A robot charges by backing against a dock. Two of these pieces, side by side in an insulating block, receive the current.

1. The dock has two sprung bars, each 20 mm wide and 8 mm high, with their middles 50 mm apart. They may land 8 mm off sideways and 5 mm off in height.
2. Current: 20 A for hours, at up to 29.2 V.
3. It leaves at the middle of the back, into a brass sleeve with an end face 8.3 mm across and a 5.3 mm bore.
4. Both pieces show through one opening, 97 x 33 mm, with at least 8 mm of insulation between them.
5. The front must be smooth, as the bars rub on it at every docking.
6. Indoor air; the face must not tarnish.
7. 120 a year.

The bar's size and its landing error ask for 20 + 16 = 36 mm by 8 + 10 = 18 mm. The pad is 40 x 26 mm, which leaves 2 mm at the sides and 4 mm above and below. With middles 50 mm apart, 10 mm of insulation remains between the pads.

Copper carries the current with little heat. Laser-cutting from 5 mm sheet suits 120 a year; tumbling rounds the edges for the bars, and nickel plating keeps the face from tarnishing.

An M5 countersunk screw through the middle clamps the pad to the sleeve. The countersink takes 2.85 mm of the thickness and leaves 2.15 mm of straight hole. The head lies flush, and as it is 11.2 mm across, a 20 mm bar always touches copper beside it. The joint behind has π / 4 x (8.3² - 5.5²) = 30 mm² of contact, so it carries 0.7 A/mm².

CAD program (FreeCAD, mm):

```python
"""Contact pad."""

import math

import FreeCAD as App
import Part
from FreeCAD import Vector

CONTACT = (40, 26, 5)
CLEARANCE = {3: 3.4, 4: 4.5, 5: 5.5, 6: 6.6, 8: 9}
HEADS = {  # thread: head diameter, head height, key
    "ISO4762": {3: (5.5, 3, 2.5), 4: (7, 4, 3), 5: (8.5, 5, 4), 6: (10, 6, 5)},
    "ISO7380": {3: (5.7, 1.65, 2), 4: (7.6, 2.2, 2.5), 5: (9.5, 2.75, 3), 6: (10.5, 3.3, 4), 8: (14, 4.4, 5)},
    "ISO10642": {5: (11.2, 3.1, 3), 6: (13.44, 3.72, 4), 8: (17.92, 4.96, 5)},
}


def make_plate(length, width, thick, radius):
    plate = Part.makeBox(length, width, thick, Vector(-length / 2, -width / 2, 0))
    corners = [e for e in plate.Edges if e.BoundBox.ZLength > thick / 2]
    return plate.makeFillet(radius, corners)


pad = make_plate(*CONTACT, 4)

hole_radius = CLEARANCE[5] / 2
head_radius = HEADS["ISO10642"][5][0] / 2
sink_depth = (head_radius - hole_radius) / math.tan(math.radians(90 / 2))

hole = Part.makeCylinder(hole_radius, CONTACT[2] + 2, Vector(0, 0, -1))
sink = Part.makeCone(hole_radius, head_radius, sink_depth, Vector(0, 0, CONTACT[2] - sink_depth))
pad = pad.cut(hole).cut(sink)

result = pad
Part.show(result)
```
